A light desk figure holds a phone out in front, and needs at least 0.37 kg low at its back to stay upright. Four equal pieces, stacked, make up this ballast. Please design the piece.

Datum: desk level on the body's axis, y to the rear, z up, in mm. The stack rests against two bosses whose faces lie at y = 76, z = 64, x = ±25. Their holes take 4.2 mm tapping screws, 32 long, which need about 13 of grip in the boss. Around the stack the body leaves x = ±48 and z = 45 to 100. Pieces are passed in by hand through a belly opening about 100 wide.

The only load is the ballast's own weight, plus knocks when the figure is carried. Dry indoor air. 200 pieces a year.

Steel gives the mass in the small space behind the belly, and a flat plate needs only a cut outline, so I laser-cut it from 4.76 mm mild steel and zinc plate it against rust.

The plate is 86 × 36 mm with fully round ends, which leave no corner to catch the hand that reaches in. Two 5 mm holes, 50 mm apart, clear the 4.2 mm screws. Its area is about 2780 mm², so one plate weighs 2780 × 4.76 × 0.00785 = 104 g, and four weigh 0.42 kg.

The stack is 19 mm thick. The 32 mm screws then reach 13 mm into the bosses. Each plate is light enough to hold in place with one hand.

The part in CadQuery (millimetres):

```python
"""Counterweight, drawn flat and not in its place in the body.

The origin is the centre of the face toward the bosses. x runs across the body, y here is up in the body, and z here points to its front.
"""

import cadquery as cq

TAPPING = {2.2: (1.7, 2.5, 4.2, 1.8), 2.9: (2.3, 3.3, 5.5, 2.4), 4.2: (3.3, 5, 8, 3.5)}  # pilot, clearance, head, head height
WEIGHT_L = 86
WEIGHT_H = 36
WEIGHT_T = 4.76
WEIGHT_PITCH = 50

weight = (
    cq.Workplane("XY")
    .slot2D(WEIGHT_L, WEIGHT_H)
    .extrude(WEIGHT_T)
    .pushPoints([(-WEIGHT_PITCH / 2, 0), (WEIGHT_PITCH / 2, 0)])
    .circle(TAPPING[4.2][1] / 2)
    .cutThruAll()
)

result = weight
```
